Inductive switches tell a loader's controller that an axis is near the end of its travel. Each needs a target.

- Switch: 8 mm diameter, sees steel within 2 mm.
- Three places, one design: two on a steel beam with a 5 mm wall, one on an aluminium ram, where it rests on two 8 mm sleeves.
- At each place the mounting plane is 7 mm from the switch's face.
- On the ram, a switch must see it from 13 mm before the end of travel until 27 mm after it, where the buffer is fully pressed in. On the beam it must be seen from 3 to 35 mm past the end.
- On the ram a second track lies 22 mm to the side, with a 12 mm wide cam.
- Passing speed up to 1.13 m/s, with oil and chips.
- 600 a year.

The ram's switch sets the length: 13 + 27 = 40 mm. On the beam 32 mm would do, so one length serves all three places.

The switches respond to steel, so the dog is S235, sawn from 15 x 6 mm bright flat bar. At 6 mm thick it leaves a 1 mm gap to the switch. The bare beam is then 7 mm away, more than three times the switch's range, and can't trip it. At 15 mm wide the dog still covers the 8 mm switch if it sits 3.5 mm off line, and it stays 8.5 mm clear of the cam beside it.

Two M4 screws, 24 mm apart, hold it. They are countersunk, because a raised head would strike the switch in a 1 mm gap. Blackening is enough protection in an oily place.

The part in FreeCAD (millimetres):

```python
"""Switch dog."""

import FreeCAD as App
import Part
from FreeCAD import Vector

CLEARANCE = {3: 3.4, 4: 4.5, 5: 5.5, 6: 6.6, 8: 9, 10: 11, 12: 13.5, 16: 18}
CONE_HEAD = 2.24  # ISO 10642: head over thread
DOG, DOG_SCREW_X = (40, 15, 6), 12

length, width, height = DOG
screw = 4
d = CLEARANCE[screw]
rim = CONE_HEAD * screw / 2
sink = rim - d / 2  # depth of the countersink

dog = Part.makeBox(length, width, height, Vector(-length / 2, -width / 2, 0))
for x in (-DOG_SCREW_X, DOG_SCREW_X):
    dog = dog.cut(Part.makeCylinder(d / 2, height, Vector(x, 0, 0)))
    dog = dog.cut(Part.makeCone(d / 2, rim, sink, Vector(x, 0, height - sink)))

result = dog
Part.show(result)
```
